A dish rack is carried by a folding handle, bent from 7 mm rod, that pivots in two posts. Design the post; we need 200 a year.

Take the upper face of the rack's top plate as z = 0. The plate is 2.5 thick. The post stands on a web between two 96 mm holes whose centres are 106 apart, so the web is only 10 wide at that point. Lids of 90.6 pass up and down through both holes. There is a 4.5 hole in the web for a screw from below.

The handle turns on a 2.5 pin at z 14, parallel to the line joining the holes' centres. Its rod runs 5 past the pin. It must fold down to one side and swing up past vertical.

A full rack weighs 7 kg. Allow 70 N on one post for a jerk. The rack is washed often.

The narrow web is the difficulty: a post wide enough for the handle overhangs it. I turn the post from stainless 303, 14 mm across and 20 mm high. Its foot is only 10 mm, as wide as the web. The foot widens over 4 mm of height, so a lid coming up slightly off centre is led past and doesn't catch under an edge.

A slot 7.4 mm wide takes the 7 mm rod with 0.2 mm each side. It's 13 mm deep and open at both ends, so the handle can swing. The rod's end corner sweeps 6.1 mm from the pin, and the slot's floor lies 7 mm below it.

The pin is pressed into a hole reamed 0.02 mm under size. In double shear it sees 70 / (2 × 4.9) = 7 MPa. An M4 thread runs through the 7 mm left below the slot and takes the screw from underneath.

The model, in CadQuery:

```python
"""Handle post."""

import cadquery as cq

PRESS = 0.02  # seats of pressed pins are reamed so much under size
POST_D, POST_H, POST_PIVOT, POST_SLOT, POST_FOOT = 14, 20, 14, (7.4, 13), (2, 4)
HANDLE_PIN = 2.5

r, (width, depth) = POST_D / 2, POST_SLOT

post = (
    cq.Workplane("XZ")
    .polyline([(0, 0), (r - POST_FOOT[0], 0), (r, POST_FOOT[1]), (r, POST_H - 0.5), (r - 0.5, POST_H), (0, POST_H)])
    .close()
    .revolve(360, (0, 0, 0), (0, 1, 0))
)
slot = cq.Workplane("XY", origin=(0, 0, POST_H - depth)).box(width, POST_D, depth, centered=(True, True, False))
bore = cq.Workplane("XY").circle(4 / 2).extrude(POST_H - depth)
pivot = cq.Workplane("YZ", origin=(0, 0, POST_PIVOT)).circle((HANDLE_PIN - PRESS) / 2).extrude(r, both=True)

result = post.cut(slot).cut(bore).cut(pivot)
```
